Right-hand long member of a benchtop robot's base, 680 mm long. It joins the cross bearers, carries the bridge's right post (up to 220 N) and stands on two feet. 200 a year, indoors.

Datum: x inboard from the outer face, y rearward from mid-length, z up from the bench.
- Bearers, tops at z 180: M6 at y −210 and 190, z 142 and 168.
- Post on the outer face: M8 at y 234 and 326, z 60 and 150; 5 mm dowels at y 256, same heights.
- Deck sheet, 1.5 thick, top at z 190, edge at x 30.3: M3 at x 38, y 0 and ±300.
- Floor tray, top at z 25: M4 at x 47, y ±90 and ±270.
- Feet: M8 studs at x 32, y ±317.
- Rear panel: M4 at x 8, z 35 and 185.
- Front joint plate inside: M4 at y −325, z 55 and 115.
- Earth screw: M4 at x 27, y 200.
- Cable bundle, 35 mm wide, into the post at y 298, z 108.

Nearly every neighbour meets this member along its length, so one constant section can serve them all. At 200 a year a die pays, and I extrude it in 6063-T6, saw it to 680 mm and anodise it.

The section is a 5 mm wall, 165 mm high, with a flange at each end. The foot flange is 55 mm wide to reach the tray screws at x 47. It is 8 mm thick, so the M8 feet get one diameter of thread. The head flange is 10 mm thick down to the bearers' tops. From x 30 its ledge lies 1.5 mm lower, and the deck sheet ends flush.

A thickened corner at the foot and the head flange itself take the rear panel's M4 threads directly. The front screws are countersunk in the outer face. The post's dowel holes go through the wall. A 40 × 50 mm window with 8 mm corners lets the cables through. The top also has a T-slot for flat M5 slot nuts, 9.5 mm wide and 4 mm thick. A plain hexagon nut is only 8.8 mm over its corners and would turn in the 10 mm slot.

The part in FreeCAD (millimetres):

```python
"""Right side. x = 0 is its outer face, and inboard is negative x here."""

import math

import FreeCAD as App
import Part
from FreeCAD import Vector

PITCH = {3: 0.5, 4: 0.7, 5: 0.8, 6: 1, 8: 1.25}
CORE = {3: 2.5, 4: 3.3, 5: 4.2, 6: 5, 8: 6.8}
CLEAR = {3: 3.4, 4: 4.5, 5: 5.5, 6: 6.6, 8: 9}
COUNTERSINK = 2.24  # head of ISO 10642, in diameters
LEAD_IN = 0.4
BASE_W, DECK_L, DECK_Z, FOOT_H = 770, 680, 190, 25
SIDE_X, END_Y = BASE_W / 2, DECK_L / 2
SIDE_WALL, SIDE_TOP_W, SIDE_TOP_T, SIDE_LEDGE = 5, 30, 10, 15
SIDE_FOOT_W, SIDE_FOOT_T = 55, 8
SLOT_X = 20  # T-slot for flat M5 slot nuts, from the outer face
DECK_T = 1.5
DECK_SEAT = DECK_Z - DECK_T
DECK_SCREW_Y = (-300, 0, 300)
DECK_SCREW_X = SIDE_X - SIDE_TOP_W - 8
BEARER_H = 50
BEARER_Y = (-210, 190)
BEARER_TOP = DECK_Z - SIDE_TOP_T
BEARER_SCREW_Z = (BEARER_TOP - 12, BEARER_TOP - BEARER_H + 12)
SIDE_PORTS = [(-8, FOOT_H + 10), (-8, DECK_Z - SIDE_TOP_T / 2)]  # screw ports for the rear panel
FOOT_X = 353
FOOT_Y = 317
FISH_Y = (-7, 15)
FISH_Z = (55, 115)
TRAY_W = 690
TRAY_SCREWS = [(s * (TRAY_W / 2 - 7), y) for s in (-1, 1) for y in (-270, -90, 90, 270)]
SIDE_EARTH_AT = (358, 200)
MAINS_TIE_X, MAINS_TIE_Y = 352, (130, -50, -200)
FLOOR_T = 8
UPRIGHT_D = 125
UPRIGHT_Y = END_Y - UPRIGHT_D
BEAM_LIP = 37
X_SEAT = UPRIGHT_Y + BEAM_LIP
WEB_Y = X_SEAT + FLOOR_T / 2
FRAME_DOWEL = 5
BASE_BOLTS = [(y, z) for y in (234, 326) for z in (60, 150)]
BASE_DOWELS = [(WEB_Y, 60), (WEB_Y, 150)]
WAY_Y = 298
WAY_Z = (108, 537)
WAY_WINDOW = (40, 50, 8)
UP = Vector(0, 0, 1)
DOWN = Vector(0, 0, -1)
RIGHT = Vector(1, 0, 0)
REAR = Vector(0, 1, 0)


def drill(points, out, d, depth, mouth=0):
    """Plain holes, with a 90 degree mouth of that diameter."""
    holes = []
    for p in points:
        holes.append(Part.makeCylinder(d / 2, depth, Vector(p), out * -1))
        if mouth:
            holes.append(Part.makeCone(mouth / 2, 0, mouth / 2, Vector(p), out * -1))
    return holes


def pointed(points, out, d, depth, mouth=0):
    """Blind holes that end in the drill's point."""
    tips = [Part.makeCone(d / 2, 0, 0.3 * d, Vector(p) - out * depth, out * -1) for p in points]
    return drill(points, out, d, depth, mouth) + tips


def tap(points, out, m, grip):
    """Blind threads for screws that go in by grip."""
    return drill(points, out, m, grip + 1.5 * PITCH[m]) + pointed(points, out, CORE[m], grip + 3.5 * PITCH[m])


def countersink(points, out, m, depth):
    return drill(points, out, CLEAR[m], depth, COUNTERSINK * m)


def outline(corners):
    """A face through square corners (x, z), or (x, z, radius) where they are rounded."""
    points = [Vector(c[0], -END_Y, c[1]) for c in corners]
    stops = []
    for i, corner in enumerate(corners):
        p = points[i]
        if len(corner) > 2:
            r = corner[2]
            a = (points[i - 1] - p).normalize()
            b = (points[(i + 1) % len(points)] - p).normalize()
            stops.append((p + a * r, p + (a + b) * (r * (1 - math.sqrt(0.5))), p + b * r))
        else:
            stops.append((p,))
    edges = []
    for stop, following in zip(stops, stops[1:] + stops[:1]):
        if len(stop) > 1:
            edges.append(Part.Arc(*stop).toShape())
        edges.append(Part.LineSegment(stop[-1], following[0]).toShape())
    return Part.Face(Part.Wire(edges))


def side_section():
    """The right side member, seen from the front; x = 0 is its outer face."""
    under, foot = DECK_Z - SIDE_TOP_T, FOOT_H + SIDE_FOOT_T
    slot_top, slot_floor = DECK_Z - 2, DECK_Z - 6.4
    return outline([(0, FOOT_H, 1), (0, DECK_Z, 1),
                    (-SLOT_X + 3, DECK_Z), (-SLOT_X + 3, slot_top),
                    (-SLOT_X + 5, slot_top, 0.5), (-SLOT_X + 5, slot_floor, 0.5),
                    (-SLOT_X - 5, slot_floor, 0.5), (-SLOT_X - 5, slot_top, 0.5),
                    (-SLOT_X - 3, slot_top), (-SLOT_X - 3, DECK_Z),
                    (-SIDE_TOP_W, DECK_Z), (-SIDE_TOP_W, DECK_SEAT),
                    (-SIDE_TOP_W - SIDE_LEDGE, DECK_SEAT), (-SIDE_TOP_W - SIDE_LEDGE, under, 1),
                    (-SIDE_WALL, under), (-SIDE_WALL, foot), (-SIDE_FOOT_W, foot, 1), (-SIDE_FOOT_W, FOOT_H)])


cable_way = True

side = side_section().extrude(Vector(0, DECK_L, 0))
port = Part.makeCylinder(5, DECK_L, Vector(SIDE_PORTS[0][0], -END_Y, SIDE_PORTS[0][1]), REAR)
side = side.fuse(port).removeSplitter()

holes = drill([(0, y, z) for y in BEARER_Y for z in BEARER_SCREW_Z], RIGHT, CLEAR[6], SIDE_WALL)
holes += drill([(0, y, z) for y, z in BASE_BOLTS], RIGHT, CLEAR[8], SIDE_WALL)
holes += drill([(0, y, z) for y, z in BASE_DOWELS], RIGHT, FRAME_DOWEL, SIDE_WALL, FRAME_DOWEL + 2 * LEAD_IN)
holes += countersink([(0, FISH_Y[1] - END_Y, z) for z in FISH_Z], RIGHT, 4, SIDE_WALL)
holes += drill([(DECK_SCREW_X - SIDE_X, y, DECK_SEAT) for y in DECK_SCREW_Y], UP, 3, SIDE_TOP_T)
holes += drill([(x - SIDE_X, y, FOOT_H) for x, y in TRAY_SCREWS if x > 0], DOWN, 4, SIDE_FOOT_T)
holes += drill([(FOOT_X - SIDE_X, y, FOOT_H) for y in (-FOOT_Y, FOOT_Y)], DOWN, 8, SIDE_FOOT_T)
holes += tap([(x, END_Y, z) for x, z in SIDE_PORTS], REAR, 4, 6.5)
holes += drill([(SIDE_EARTH_AT[0] - SIDE_X, SIDE_EARTH_AT[1], FOOT_H)], DOWN, CLEAR[4], SIDE_FOOT_T)
if cable_way:
    width, height, radius = WAY_WINDOW
    window = Part.makeBox(SIDE_WALL, width, height, Vector(-SIDE_WALL, WAY_Y - width / 2, WAY_Z[0] - height / 2))
    holes.append(window.makeFillet(radius, [e for e in window.Edges if abs(e.Length - SIDE_WALL) < 0.001]))
else:
    holes += drill([(MAINS_TIE_X - SIDE_X, y, FOOT_H) for y in MAINS_TIE_Y], DOWN, 3, SIDE_FOOT_T)

for hole in holes:
    side = side.cut(hole)

result = side
Part.show(result)
```
